- The larger gear of the first stage in a robot's waist. It passes the motor's torque to the hollow input of a reducer.
- Pinion: 24 teeth, module 1.5, 20° pressure angle, 17 mm wide, 75 mm from the waist's axis.
- Reducer input: a flat face with a spigot 55.98 mm across and 5 mm high, and six M4 threads on a 66 mm circle. Cables pass through its middle.
- Room: a bore of 122 mm, and 19 mm from the input's face to the ceiling, including any screw heads.
- Torque: 15 N m rated, 46 N m peak. Speed: up to 1,140 rpm, in both directions.
- Greased and closed in.
- Little play, since it shows at the welding torch.
- 30 a year.

The centre distance fixes the tooth count: 2 × 75 / 1.5 − 24 = 76. The tip circle is 117 mm, which leaves 2.5 mm to the bore all round.

The height sets the thickness. M4 cap heads take 4 mm of the 19, so a 14 mm wheel leaves 1 mm. The pinion is 3 mm wider, which allows for errors along the axis. At peak the teeth carry 46,000 / 57 = 810 N, or about 88 MPa at the root. Wear over years of reversing matters more than strength, hence case-hardening steel 16MnCr5.

The blank is a plain ring, turned, hobbed and then case-hardened. Hardening warps it by some hundredths of a millimetre, so bore, faces and teeth are left with stock and ground to size afterwards. Its 56 mm bore sits on the spigot and centres the teeth. Six 4.5 mm holes take the screws, whose friction carries the torque. The teeth are thinned by only 0.03 mm for backlash.

The model, in CadQuery:

```python
"""J1 wheel."""

import math
import cadquery as cq

MODULE = 1.5
J1_TEETH = (24, 76)
BACKLASH = 0.03
CLEARANCE = {3: 3.4, 4: 4.5, 5: 5.5, 6: 6.6, 8: 9, 10: 11, 12: 13.5, 16: 17.5}


def polar(r, angle):
    return r * math.cos(math.radians(angle)), r * math.sin(math.radians(angle))


def involute_wheel(teeth):
    """The outline of a spur wheel, 20 degrees, with a tooth on +x."""
    pitch = MODULE * teeth / 2
    base, tip, root = pitch * math.cos(math.radians(20)), pitch + MODULE, pitch - 1.25 * MODULE
    middle = (root + tip) / 2

    def unrolled(r):
        return math.degrees(math.tan(math.acos(base / r)) - math.acos(base / r))

    def at(r, side, tooth):
        half = 90 / teeth - math.degrees(BACKLASH / 2 / pitch) + unrolled(pitch) - unrolled(r)
        return polar(r, 360 * tooth / teeth + side * half)

    wheel = cq.Workplane("XY").moveTo(*at(root, -1, 0))
    for k in range(teeth):
        if k > 0:
            wheel = wheel.lineTo(*at(root, -1, k))
        wheel = (
            wheel.threePointArc(at(middle, -1, k), at(tip, -1, k))
            .lineTo(*at(tip, 1, k))
            .threePointArc(at(middle, 1, k), at(root, 1, k))
        )
    return wheel.close()


J1_WHEEL_SCREWS = [polar(66 / 2, 360 * k / 6) for k in range(6)]


def make_j1_wheel():
    return (
        involute_wheel(J1_TEETH[1])
        .extrude(14)
        .faces(">Z")
        .workplane(origin=(0, 0, 14))
        .hole(56)
        # both rims of the bore
        .edges(cq.selectors.BoxSelector((-29, -29, -1), (29, 29, 15), boundingbox=True))
        .edges("%CIRCLE")
        .chamfer(0.5)
        .faces(">Z")
        .workplane(origin=(0, 0, 14))
        .pushPoints(J1_WHEEL_SCREWS)
        .hole(CLEARANCE[4])
    )


result = make_j1_wheel()
```
